This part closes the open side of a roller track in a weld head. The track is a slot 46 mm long in a steel guide 9 mm wide; a 13 mm ball bearing, 5 mm wide, rolls in it with 0.03 mm of play and may press on the closing side with 4 N anywhere along its 25.4 mm stroke. From the middle of the slot, the guide has an M3 thread 27 mm to each side, in the ground face that the part lies on. A sheet cover passes 6 mm beyond that face, and screw heads must fit within this too. The rolling surface must last for millions of passes at up to 93 °C. Production is 300 a year.

The keeper is the second running surface of the track, so it needs to be flat, hard and stiff. A strip of 16MnCr5 is laser cut, case hardened and ground on both faces. Grinding removes the distortion from hardening and makes either face fit to run on.

It is 62 mm long, to lap 8 mm over the guide at each end of the slot, and 9 mm wide like the guide. Thickness is 2.8 mm. As a beam between screws 54 mm apart it bends by 4 x 54³ / (48 x 210,000 x 16.5) = 0.004 mm under the roller, small against the 0.03 mm of play. With 1.65 mm button heads it takes 4.5 of the 6 mm available.

The 3.4 mm holes are plain: the keeper sets only the height, so it needs no exact place along the guide.

The model, in build123d:

```python
"""Keeper."""

from collections import namedtuple
from build123d import *

Screw = namedtuple("Screw", "d pitch core clear")
M3 = Screw(3, 0.5, 2.5, 3.4)
GUIDE_W = 9
GUIDE_R = 2
KEEPER_L = 62
KEEPER_T = 2.8
KEEPER_LAP = 8
KEEPER_HOLES = [-(KEEPER_L - KEEPER_LAP) / 2, (KEEPER_L - KEEPER_LAP) / 2]

with BuildPart() as keeper:
    with BuildSketch():
        RectangleRounded(KEEPER_L, GUIDE_W, GUIDE_R)
        with Locations(*[(x, 0) for x in KEEPER_HOLES]):
            Circle(M3.clear / 2, mode=Mode.SUBTRACT)
    extrude(amount=KEEPER_T)

result = keeper.part
```
